A vacuum chamber's door has a small round window, clamped from outside by a metal ring. This part keeps the glass from touching metal and centres it.

- The glass is a disc 50 mm across and 6 mm thick. It stands 0.3 mm off the door on a rubber O-ring.
- The ring's recess is 54 mm across.
- A perforated steel disc, 0.5 mm thick, lies at the bottom of the recess. Exactly 1 mm is left between it and the glass.
- The view through the door and the ring is 30 mm across and must stay free.
- When the chamber is vented, the O-ring pushes the glass outward onto this part. Under vacuum, air pushes the glass the other way.
- It lies outside the seal, in room air, on a door under 60 °C.
- One per machine, 150 a year.

Glass cracks where hard metal touches it at a point, so both its outer face and its rim need a soft neighbour. One cup does both jobs, and it cannot be fitted without its centring part. It is turned from PTFE, which yields under a high spot and is far from its temperature limit at 60 °C. Turning needs no mould for 150 pieces.

The flat is 1 mm thick and fills the space between glass and steel disc. Its bore is 34 mm, so its edge stays 2 mm outside the 30 mm view all round.

The skirt is 51 mm inside and 53.8 mm outside. That leaves 0.5 mm round the glass, and 0.1 mm to the ring's recess.

The skirt is 5 mm deep on a 6 mm glass. It ends 1.3 mm short of the door, so it never takes the clamping load away from the glass and its seal.

CAD program (CadQuery, mm):

```python
"""Window cushion."""

import cadquery as cq

SIGHT_D = 30
WINDOW_D = 50
WINDOW_T = 6
WINDOW_SEAT = 54
CUSHION_T = 1

sight, pane, r, skirt = SIGHT_D / 2 + 2, WINDOW_D / 2 + 0.5, WINDOW_SEAT / 2 - 0.1, 1 - WINDOW_T
cup = (
    cq.Workplane("XZ")
    .polyline([(sight, 0), (pane, 0), (pane, skirt), (r, skirt), (r, CUSHION_T), (sight, CUSHION_T)])
    .close()
    .revolve(360, (0, 0, 0), (0, 1, 0))
)

result = cup
```
